- Needed: 100 a year, for the end wall of a driverless vehicle.
- Job: hold a camera's cover plate flush in an opening of the 6 mm steel wall, from behind.
- Datum: the camera's axis, at the wall's inner face.
- Wall opening: x ±66, from 64 below the axis to 58 above it.
- Cover plate: 6 mm thick, with four M4 screws at 117 × 81 about the axis. Two jacking screws in it, at (58.5, 20) and (−58.5, −20), press on this piece to push the plate out.
- A spacer, 96 × 90, and the camera behind it pass through the middle and come out with the plate.
- Room: a floor plate lies 71 below the axis.
- Load: plate and camera, about 1 kg, and knocks on the plate.

The cover plate needs a seat behind the opening, with threads, so the piece is a plain ring welded to the wall's inside. Laser cutting from 6 mm S355 gives it in one step, and 6 mm is enough for M4 threads.

Outside it measures 148 × 132. That laps the wall by 8 mm at the sides and top. Below, the floor plate leaves room for only 2 mm of lap, with 5 mm still free for the weld.

The window is 100 × 94, 2 mm clear of the spacer all round, so camera and spacer draw out with the plate. The side bars are 24 mm wide. They hold the four threads and give the jacking screws solid steel to push against. The threads are cut after welding, so that heat does not spoil their pitch.

CAD program (build123d, mm):

```python
"""Camera frame, drawn lying flat: y points up the wall, and z out of the vehicle."""

from build123d import *

WALL = 6  # the ring is as thick as the wall
CAMERA_PLATE_HOLES = (117, 81)
SPACER = (96, 90)
CAMERA_FRAME = (148, 132)
SIDES = (-1, 1)
DOWN = (Align.CENTER, Align.CENTER, Align.MAX)
CUT = Mode.SUBTRACT


def grid(dx, dy, x=0, y=0):
    return [(x + i * dx / 2, y + j * dy / 2) for j in SIDES for i in SIDES]


def drill(places, d, depth):
    with Locations(*places):
        Cylinder(d / 2, depth, align=DOWN, mode=CUT)


def level(points, z):
    return [Pos(x, y, z) for x, y in points]


with BuildPart() as frame:
    with BuildSketch():
        RectangleRounded(*CAMERA_FRAME, 4)
        RectangleRounded(SPACER[0] + 4, SPACER[1] + 4, 4, mode=CUT)
    extrude(amount=-WALL)
    drill(level(grid(*CAMERA_PLATE_HOLES), 0), 4, WALL)

result = frame.part
```
